Please design the drive-side half of a robot's upper arm. It holds the shoulder and elbow drives. Datum: middle of the shoulder axis; y to the drive side, z up along the arm, x rearward.

- Shoulder reducer: flange 107, body 80, seat y 62, twelve M4 on 97. Its motor: face y 51, pilot 50, four M5 on 70.
- Elbow reducer at z 270: flange 95, body 70, seat y 67 facing inward, twelve M3 on 84.
- Elbow motor, 60 square, at (36, 114), on a plate at y 79 with M4 at (10, 157), (50, 157), (-4, 110).
- Other half at y -31: M5 at (-22, 72), (56, 62), (15, 155), (52, 155); dowels 5 mm at (-34, 45), (74, 117).
- Cover at y 94: radius 51 about (31, 117) and (0, 270), six M4.
- Cable tie plate at y -31: M3 at (-9, 54.5), (-9, 65.5).

Peak torques: 178 and 73 N m. Stop blows: 24 kN at (-31, 81), 28 kN at (73, 78), and 13 kN from the elbow on 18 mm buffers, 57 mm from its axis. The elbow turns from -65 to 195 degrees about +y; at 0 its stop lug, 40 degrees wide, stands at 175 degrees, counted from x toward z. 1,500 yearly.

Two drives, a belt room and a cable room in one shell call for a cored casting: A356 from a metal die with a sand core, T6, then milled from both sides.

A bulkhead closes the barrel between shoulder motor and reducer. It is 7.5 mm thick, takes the motor's threads, and has an O-ring groove on the motor's side to keep grease in. The four M5 holes go right through outside that ring, so their screws are set in thread locker, which seals them. The reducer's twelve screws each see 178 / 0.0485 / 12 = 306 N at peak torque.

The stop blows shape the inside. A 6 mm rib runs across the arm from the front wall, where the forward blow lands. A haunch behind the rear wall leads the backward blow into the same rib and clears the elbow motor.

For the elbow's stop I cast a block on the cheek, with a tapped face for a buffer on either side. These two M3 holes run across the arm, so they are drilled in set-ups of their own, from the front and from the upper rear. An opening in the cheek lets the elbow motor out with its plate, so the arm need not be split to change it. That motor holds the elbow's brake: prop the forearm before the plate is loosened, or it falls.

The part in build123d (millimetres):

```python
"""Drive-side half of the upper arm. J2 is the shoulder joint and J3 the elbow; the J2 pads are rubber stops on the shoulder."""

import math
from collections import namedtuple
from functools import cache
from build123d import *

UPPER_ARM = 270
RANGES = {1: (-170, 170), 2: (-120, 110), 3: (-65, 195), 4: (-190, 190), 5: (-120, 120), 6: (-360, 360)}
STOP_AT = {1: (64, 180), 3: (57, 175), 5: (31, 180)}  # radius and angle of the pin, or at J3 of the elbow's lug
OVERTRAVEL = {2: 0.4, 3: 0.4, 5: 0.4}
WAYS = {"+x": (1, 0, 0), "-x": (-1, 0, 0), "+y": (0, 1, 0), "-y": (0, -1, 0), "+z": (0, 0, 1), "-z": (0, 0, -1)}
CENTRE = [(0, 0)]
AT_J3 = [(0, UPPER_ARM)]
WALL, STOCK, PRINT = 5.5, 1.5, 16  # cast wall, machining stock, length of a core print
DRAFT = math.tan(math.radians(1.2))
LEAD = 0.4
PITCH = {3: 0.5, 4: 0.7, 5: 0.8, 6: 1, 12: 1}
CLEAR = {3: 3.4, 4: 4.5, 5: 5.5, 6: 6.6}


def polar(r, angle, centre=(0, 0)):
    return centre[0] + r * math.cos(math.radians(angle)), centre[1] + r * math.sin(math.radians(angle))


def bolt_circle(d, count, start=0, centre=(0, 0)):
    return [polar(d / 2, start + 360 * k / count, centre) for k in range(count)]


def paired(*points):
    """Each point and its mirror image across the second axis."""
    return [(side * u, v) for u, v in points for side in (-1, 1)]


def shifted(points, by):
    return [(u + by[0], v + by[1]) for u, v in points]


def oblong(u0, u1, v0, v1, r):
    """The corner circles of a rounded rectangle."""
    return [(u0 + r, v0 + r, r), (u1 - r, v0 + r, r), (u1 - r, v1 - r, r), (u0 + r, v1 - r, r)]


Motor = namedtuple("Motor", "watts torque amps frame length flange pilot pcd screw holes shaft reach brake sockets cap cap_length grams coded")
MOTOR_400 = Motor(400, 1.27, 2.5, 60, 117.5, 7, 50, 70, 5, 4, 14, 16, 29.5, 82, 44, 18, 1560, False)  # as long as a braked MINAS A6 MHMF04
Reducer = namedtuple("Reducer", "kind ratio rated peak od ft pcd n m fixing body depth nose outz outd opcd on om shaft bore ind end ipcd grams")
R2 = Reducer("short high-torque unit 25", 80, 82, 178, 107, 8, 97, 12, 4, "plain", 80, 3, 0, 30, 86, 77, 16, 4, 26, 14, 26, 8, 0, (420, 760, 130))
R3 = Reducer("high-torque shaft unit 20", 50, 33, 73, 95, 8, 84, 12, 3, "sunk", 70, 14, 70, 21, 62, 46, 8, 4, 20, 0, 14, 31, 0, (620, 280, 100))
R6 = Reducer("hollow wrist unit 14", 50, 5.4, 18, 84, 17, 77, 12, 3, "sunk", 54, 7, 0, 18, 62, 54, 6, 3, 18, 14, 17, 16.5, 0, (360, 200, 22))
MOTOR_O_RING = (54, 1.5)
O_SQUEEZE = 0.2
Belt = namedtuple("Belt", "pitch width teeth driven driver")
B3 = Belt(5, 9, 88, 28, 20)


def pitch_radius(pitch, teeth):
    return pitch * teeth / (2 * math.pi)


def centres(belt):
    """The distance between the shafts at which a belt is taut."""
    r1, r2 = pitch_radius(belt.pitch, belt.driven), pitch_radius(belt.pitch, belt.driver)
    free = belt.pitch * belt.teeth - math.pi * (r1 + r2)
    return (free + math.sqrt(free ** 2 - 8 * (r1 - r2) ** 2)) / 4


J2_BEARING = (80, 100, 10)
J3_BEARING = (50, 65, 7)
TIE_PITCH = 11
TIE_UPRIGHT = [(0, -TIE_PITCH / 2), (0, TIE_PITCH / 2)]
SPLIT = -31  # shoulder and upper arm are each two castings that meet here
SPLIT_GRIP, SPLIT_BOSS, DOWEL = 11, 16, (5, 12)
DOWEL_PRESS, DOWEL_TRAVEL = 0.02, 0.5  # interference; room each way along the slot
ARM_HALF, ARM_GAP, POD_FLOOR, ARM_SEAM, ARM_EDGE = 71, 68, 79, 94, 2.4
ARM_SIDE = [(0, 0, 58.5), (209, 15, -150), (31, 117, 52.5), (0, UPPER_ARM, 52.5), (-222, 138, -200)]
POD = [(31, 117, 51), (0, UPPER_ARM, 51), (-222, 138, -201.5)]
POD_BLEND = [(ARM_HALF - 0.5, 5), (ARM_HALF + 3, 2.4), (ARM_HALF + 9, 1), (ARM_HALF + 18, 0.2)]  # y, drop of the lower end
ARM_FORK = [(-110, 100, 16), (-35, 119, 22), (5, 159, -7), (50, 136, -30), (130, 140, 16), (130, 360, 16), (-110, 360, 16)]
ARM_COVER_SCREWS = [(-7, 314), (-30, 220), (-13.5, 136), (40, 73), (69, 150), (53, 229)]
ARM_BOLTS, ARM_DOWELS = [(-22, 72), (56, 62), (15, 155), (52, 155)], [(-34, 45), (74, 117)]
J2_SEAT = 62
J2_MOTOR_FACE = 51
J3_SEAT = 67
J3_LEAN = 13  # of the belt, from upright
J3_MOTOR = polar(centres(B3), J3_LEAN - 90, AT_J3[0])
J3_WINDOW = [(-25, -26, 7), (25, -26, 7), (16, 23, 16), (-25, 32, 7)]  # the motor comes out through it
J3_PLATE_SLOTS = [(-26, 43), (14, 43), (-40, -4)]
ARM_RIB = [(-32, 74, 3), (62, 55, 3)]  # carries the front J2 pad's blow across the arm
ARM_HAUNCH = [(44, 59.5, 1), (61, 56, 1), (74, 93.5, 1)]  # leads the rear pad's blow from the wall into that rib, clear of the J3 motor
ARM_TIE, POD_TIE, POD_EARTH, POD_TIE_LEVEL = (-9, 60), (-4, 157), (-2, 116), -81
POD_WINDOW = [(25, 84, 12), (44, 104, 16), (44, 122, 16), (20, 122, 16)]
J3_JOURNAL = (66, 59, 44)
J3_JOURNAL_SEAT = -83
J3_BUFFER = (16, 22, 18)
J3_STOP_Y = 56.7
J3_LUG_HALF = 20
CLOSE = 0.02


def level(axis, height):
    """The plane across an axis. Its two coordinates are (y, z), (x, z) or (x, y)."""
    return {"x": Plane.YZ.offset(height), "y": Plane.XZ.offset(-height), "z": Plane.XY.offset(height)}[axis[-1]]


def frame(way, height, point=(0, 0), x=None):
    """A place on that plane whose z looks along way."""
    return Location(Plane(level(way, height).from_local_coords(point), WAYS.get(x, x) or level(way, 0).x_dir, WAYS[way]))


def tangent(first, second, inset=0):
    """The ends of the straight from one circle (u, v, r) to the next."""
    (a, ra), (b, rb) = [(Vector(u, v), r - inset) for u, v, r in (first, second)]
    heading = math.atan2((b - a).Y, (b - a).X) + math.asin((ra - rb) / (b - a).length)
    out = Vector(math.sin(heading), -math.cos(heading))
    return a + out * ra, b + out * rb


def outline(circles, inset=0):
    """A closed run of arcs and tangents, anticlockwise round circles (u, v, r)."""
    runs = [tangent(a, b, inset) for a, b in zip(circles, circles[1:] + circles[:1])]
    edges = []
    for (p, q), (following, _) in zip(runs, runs[1:] + runs[:1]):
        edges += [Edge.make_line(p, q), Edge.make_tangent_arc(q, q - p, following)]
    return Wire(edges)


def lofted(axis, rows, ruled=False):
    """A body through rows of (height, circles, inset)."""
    return Solid.make_loft([level(axis, h) * outline(circles, inset) for h, circles, inset in rows], ruled or len(rows) == 2)


def prism(axis, h0, h1, circles, inset=0):
    return Solid.extrude(level(axis, h0) * Face(outline(circles, inset)), Vector(WAYS["+" + axis]) * (h1 - h0))


def rods(axis, h0, h1, d, points=CENTRE, draft=0):
    """Round bosses from h0 to h1, d across at h1 and wider toward h0 by the draft."""
    way, length = ("+" if h1 > h0 else "-") + axis, abs(h1 - h0)
    one = Solid.make_cone(d / 2 + draft * length, d / 2, length) if draft else Solid.make_cylinder(d / 2, length)
    return [frame(way, h0, p) * one for p in points]


def slab(axis, h0, h1):
    return prism(axis, h0, h1, oblong(-500, 500, -500, 500, 1))


def rounded_ends(solid, radius):
    """The body with the rims of its two faces across y rounded."""
    ends = solid.faces().filter_by(Axis.Y).sort_by(Axis.Y)
    return solid.fillet(radius, [*ends[0].edges(), *ends[-1].edges()])


def fork(circles, half, radius, grow=0):
    """The room between two cheeks, drafted toward the split."""
    rows = [(y, circles, -grow - DRAFT * lean) for y, lean in ((-half, -2 * SPLIT), (SPLIT, half - SPLIT), (half, 0))]
    return rounded_ends(lofted("y", rows, ruled=True), radius)


Cut = namedtuple("Cut", "kind name way top bottom d points rough", defaults=(CENTRE, 0))
DRILL_POINT = math.tan(math.radians(20)) / 2  # length of a 140 degree point, in diameters
TAP_RUNOUT, REAM_RUNOUT, REAM_STOCK = 2, 1, 0.2  # pitches under a thread; mm under a reamer; mm left for it


def sign(way):
    return 1 if way[0] == "+" else -1


def tapped(name, way, top, d, points, depth=None):
    return Cut("tap", name, way, top, top - sign(way) * (depth or 2 * d + 0.5), d, points)


@cache
def hole_shape(kind, d, depth):
    r = d / 2
    if kind in ("tap", "ream"):
        core, past = (d - PITCH[d], TAP_RUNOUT * PITCH[d]) if kind == "tap" else (d - REAM_STOCK, REAM_RUNOUT)
        side = [(r, 0), (r, -depth), (core / 2, -depth), (core / 2, -depth - past), (0, -depth - past - core * DRILL_POINT)]
    elif kind == "seat":
        side = [(r + LEAD, 0), (r, -LEAD), (r, -depth), (0, -depth)]
    elif kind == "lead":
        side = [(r + LEAD, 0), (r + LEAD - depth, -depth), (0, -depth)]
    else:
        side = [(r, 0), (r, -depth), (0, -depth - d * DRILL_POINT * (kind == "drill"))]
    return revolved([(0, 0), *side])


def revolved(profile):
    """A body turned about z from (radius, z) corners."""
    return Solid.revolve(Face(Wire.make_polygon([(r, 0, z) for r, z in profile])), 360, Axis.Z)


def removed(cut):
    """The metal that one feature takes away."""
    axis, depth = cut.way[1], abs(cut.top - cut.bottom)
    if cut.kind == "face":
        (u0, v0), (u1, v1) = cut.points
        return [prism(axis, cut.top, cut.bottom, oblong(u0, u1, v0, v1, 0.5))]
    if cut.kind in ("slot", "guide"):
        return [prism(axis, cut.top, cut.bottom, [(*a, cut.d / 2), (*b, cut.d / 2)]) for a, b in zip(cut.points[::2], cut.points[1::2])]
    if cut.kind == "groove":
        with BuildSketch(level(axis, cut.top)) as path:
            SlotArc(Edge.make_three_point_arc(*cut.points), cut.d)
        return [Solid.extrude(path.sketch.face(), Vector(WAYS[cut.way]) * -depth)]
    if cut.kind == "ring":
        mean = math.dist(*cut.points)
        return [frame(cut.way, cut.bottom) * ring(mean - cut.d, mean + cut.d, depth)]
    return [frame(cut.way, cut.top, p) * hole_shape(cut.kind, cut.d, depth) for p in cut.points]


def machined(blank, cuts):
    with BuildPart() as piece:
        add(blank)
        for cut in cuts:
            add(removed(cut), mode=Mode.SUBTRACT, clean=False)
    return piece.part


def cast(outside, *cores):
    with BuildPart() as casting:
        add(outside)
        for core in cores:
            add(core, mode=Mode.SUBTRACT)
    return casting.part


def flange_holes(r, centre=(0, 0)):
    return bolt_circle(r.pcd, r.n, 180 / r.n * (r is R6), centre)


def half_of(body, side, past=STOCK):
    """What lies on one side of the split, and a little past it."""
    with BuildPart() as half:
        add(body)
        add(slab("y", SPLIT - side * past, side * 200), mode=Mode.INTERSECT)
    return half.part


def split_cuts(side, corners, bolts, dowels):
    """The joint between a link's two castings."""
    way = "-y" if side > 0 else "+y"
    face, floor = Cut("face", "split face", way, SPLIT - side * STOCK, SPLIT, 0, corners), SPLIT + side * (DOWEL[1] / 2 + (side < 0))
    if side > 0:
        return [face, Cut("ream", "dowel holes", way, SPLIT, floor, DOWEL[0] - DOWEL_PRESS, dowels), tapped("split screws", way, SPLIT, 5, bolts)]
    hole, slot = dowels
    toward = math.degrees(math.atan2(hole[1] - slot[1], hole[0] - slot[0]))
    return [face, Cut("ream", "dowel hole", way, SPLIT, floor, DOWEL[0], [hole]),
            Cut("guide", "dowel slot", way, SPLIT, floor, DOWEL[0] + CLOSE, bolt_circle(2 * DOWEL_TRAVEL, 2, toward, slot)),
            Cut("drill", "split screws", way, SPLIT, SPLIT - SPLIT_GRIP - 1, CLEAR[5], bolts)]


J3_STRIKES = {side: STOP_AT[3][1] - RANGES[3][side > 0] - side * (OVERTRAVEL[3] + J3_LUG_HALF) for side in (-1, 1)}  # where the lug's faces meet the buffers
J3_BLOCK_AT = sum(J3_STRIKES.values()) / 2 + 180


def j3_block():
    def corner(side, r):
        return *polar(J3_BUFFER[2] + 2, J3_STRIKES[side] - side * 90, polar(r, J3_STRIKES[side], AT_J3[0])), 2

    plan = [corner(-1, 50), corner(-1, 65), (*polar(63, J3_BLOCK_AT, AT_J3[0]), 8), corner(1, 65), corner(1, 50)]
    return lofted("y", [(y, plan, (J3_STOP_Y - y) * DRAFT) for y in (J3_STOP_Y - J3_BUFFER[1] / 2, ARM_GAP + 1)])


def j3_buffer_place(side):
    """The underside of a J3 buffer, on a drafted face of the block."""
    strike = J3_STRIKES[side]
    x, z = polar(J3_BUFFER[2], strike - side * 90, polar(STOP_AT[3][0], strike, AT_J3[0]))
    (rx, rz), (tx, tz) = polar(1, strike), polar(1, strike + side * 90)
    return Location(Plane((x, J3_STOP_Y, z), (rx, 0, rz), (tx, -DRAFT, tz)))


def arm_body():
    near, waist = -2 * SPLIT * DRAFT, (ARM_GAP - SPLIT) * DRAFT
    rows = [(-ARM_HALF, near + 0.1), (-ARM_GAP, near), (SPLIT, waist), (ARM_GAP, 0), (ARM_HALF, ARM_EDGE)]
    return lofted("y", [(y, ARM_SIDE, inset - 0.8) for y, inset in rows], ruled=True)


@cache
def arm_skin():
    with BuildPart() as skin:
        add(arm_body())
        add(fork(ARM_FORK, ARM_GAP, 9), mode=Mode.SUBTRACT)
        x, z, r = POD[0]
        for side in (-1, 1):
            add(lofted("y", [(side * y, POD, (y - ARM_SEAM) * DRAFT) for y in (ARM_HALF - 1, ARM_SEAM + STOCK)]))
            add(Solid.make_loft([frame("-y", side * y, (x - drop / 3, z - drop), "+z") * Wire.make_circle(r - 0.3 - drop / 10) for y, drop in POD_BLEND]))
        add(rods("y", ARM_GAP + 1, J3_SEAT - STOCK, R3.od + 1, AT_J3, DRAFT))
        add(rods("y", -ARM_GAP, -ARM_HALF - STOCK, 110, draft=DRAFT))
        add(j3_block())
    return skin.part


@cache
def arm_core(side):
    with BuildPart() as core:
        add(prism("y", SPLIT - side * PRINT, side * (ARM_HALF - WALL - 1), ARM_SIDE, WALL + 1))
        add(prism("y", -100, 100, ARM_FORK[:2] + [(9, 155, -3.5 - WALL - 1.5)] + ARM_FORK[3:], -WALL - 1.5), mode=Mode.SUBTRACT)
        add(prism("y", side * (ARM_GAP + WALL + 1), side * (ARM_SEAM + PRINT), POD, WALL))
        add(rods("y", side * ARM_GAP, side * (ARM_SEAM + PRINT), 12, ARM_COVER_SCREWS), mode=Mode.SUBTRACT)
        add(rods("y", -ARM_HALF, SPLIT + SPLIT_BOSS, 17, ARM_BOLTS), mode=Mode.SUBTRACT)
        add(rods("y", SPLIT - PRINT, SPLIT + PRINT, 13, ARM_DOWELS), mode=Mode.SUBTRACT)
        if side > 0:
            add(rods("y", J2_MOTOR_FACE - STOCK, ARM_HALF, 119), mode=Mode.SUBTRACT)  # bulkhead of the J2 drive
            add(prism("y", ARM_GAP, POD_FLOOR - 1, [(*AT_J3[0], 50), (*polar(62, J3_BLOCK_AT, AT_J3[0]), 24)]), mode=Mode.SUBTRACT)  # behind the J3 reducer and the stop's block
            add(prism("y", 0, ARM_HALF, ARM_RIB), mode=Mode.SUBTRACT)
            add(prism("y", SPLIT - PRINT, ARM_HALF, ARM_HAUNCH), mode=Mode.SUBTRACT)
            add(rods("y", ARM_GAP, POD_FLOOR + STOCK, 13, shifted(J3_PLATE_SLOTS, J3_MOTOR)), mode=Mode.SUBTRACT)
            add(rods("y", 40, ARM_HALF, MOTOR_400.pilot - 2 * STOCK))
            add(rods("y", J2_SEAT + STOCK, ARM_HALF + PRINT, R2.od - 2))
            x, z = J3_MOTOR
            add(prism("y", 55, ARM_SEAM + PRINT, [(x + u, z + v, r) for u, v, r in J3_WINDOW]))
            add(rods("y", J3_SEAT - 10, ARM_SEAM, R3.body - 2 * STOCK, AT_J3))
            add(prism("y", SPLIT - PRINT, SPLIT + 10, oblong(-36, ARM_TIE[0] + 5, ARM_TIE[1] - 11, ARM_TIE[1] + 11, 3)), mode=Mode.SUBTRACT)
        else:
            add(rods("y", -ARM_HALF, -ARM_HALF + J2_BEARING[2] + 4, 113), mode=Mode.SUBTRACT)
            add(rods("y", -ARM_GAP, J3_JOURNAL_SEAT - STOCK, J3_JOURNAL[0] + 6, AT_J3), mode=Mode.SUBTRACT)  # hub of the journal
            add(prism("y", -ARM_GAP, POD_TIE_LEVEL - STOCK, [(*p, 5) for p in shifted(TIE_UPRIGHT, POD_TIE)]), mode=Mode.SUBTRACT)
            add(rods("y", -ARM_GAP, POD_TIE_LEVEL - STOCK, 11, [POD_EARTH]), mode=Mode.SUBTRACT)
            add(rods("y", -50, -ARM_HALF - PRINT, J2_BEARING[1] - 6))
            add(prism("y", -55, -ARM_SEAM, POD_WINDOW))
            add(rods("y", -ARM_GAP + 10, -ARM_SEAM, J3_BEARING[0] - 2 * STOCK, AT_J3))
    return core.part


ARM_SECTION, POD_SECTION = [(-62, -62), (88, 170)], [(-55, 62), (86, 325)]
J3_BUFFER_THREAD = 8
ARM_CUTS = [
    *split_cuts(1, ARM_SECTION, ARM_BOLTS, ARM_DOWELS),
    tapped("tie plate", "-y", SPLIT, 3, shifted(TIE_UPRIGHT, ARM_TIE)),
    Cut("bore", "J2 motor face", "-y", J2_MOTOR_FACE - 2, J2_MOTOR_FACE, 86, rough=46),
    Cut("lead", "J2 motor pilot", "-y", J2_MOTOR_FACE, J2_MOTOR_FACE + 2.5, MOTOR_400.pilot),
    Cut("ring", "groove of the motor's O-ring", "-y", J2_MOTOR_FACE, J2_MOTOR_FACE + (1 - O_SQUEEZE) * MOTOR_O_RING[1], 2, paired((sum(MOTOR_O_RING) / 2, 0))),
    Cut("bore", "J3 reducer face", "-y", J3_SEAT - 2, J3_SEAT, R3.od + 4, AT_J3, 66),
    Cut("face", "cover face", "+y", ARM_SEAM + STOCK, ARM_SEAM, 0, POD_SECTION),
    Cut("bore", "J2 reducer flange", "+y", ARM_HALF + 0.5, J2_SEAT, R2.od + 1, rough=46),
    Cut("seat", "J2 reducer", "+y", J2_SEAT, J2_SEAT - R2.depth - 0.5, R2.body, rough=46),
    Cut("seat", "J2 motor pilot", "+y", J2_SEAT - R2.depth - 0.5, J2_MOTOR_FACE - 1, MOTOR_400.pilot, rough=46),
    tapped("J2 reducer", "+y", J2_SEAT, 4, flange_holes(R2), 9.5),
    tapped("J2 motor", "+y", J2_SEAT - R2.depth - 0.5, 5, bolt_circle(MOTOR_400.pcd, 4, 45)),
    Cut("seat", "J3 reducer", "+y", POD_FLOOR - 1, J3_SEAT - 1, R3.body, AT_J3, 66),
    tapped("J3 reducer", "-y", J3_SEAT, 3, flange_holes(R3, AT_J3[0]), 8),
    Cut("spot", "motor plate seats", "+y", POD_FLOOR + 2, POD_FLOOR, 14, shifted(J3_PLATE_SLOTS, J3_MOTOR)),
    tapped("motor plate", "+y", POD_FLOOR, 4, shifted(J3_PLATE_SLOTS, J3_MOTOR), 7.2),
    tapped("cover", "+y", ARM_SEAM, 4, ARM_COVER_SCREWS)]


def ring(inner, outer, width):
    with BuildPart() as piece:
        with BuildSketch():
            Circle(outer / 2)
            Circle(inner / 2, mode=Mode.SUBTRACT)
        extrude(amount=width)
    return piece.part


with BuildPart() as half:
    add(machined(cast(half_of(arm_skin(), 1), arm_core(1)), ARM_CUTS))
    add([j3_buffer_place(side) * hole_shape("tap", 3, J3_BUFFER_THREAD) for side in (-1, 1)], mode=Mode.SUBTRACT, clean=False)

result = half.part
```
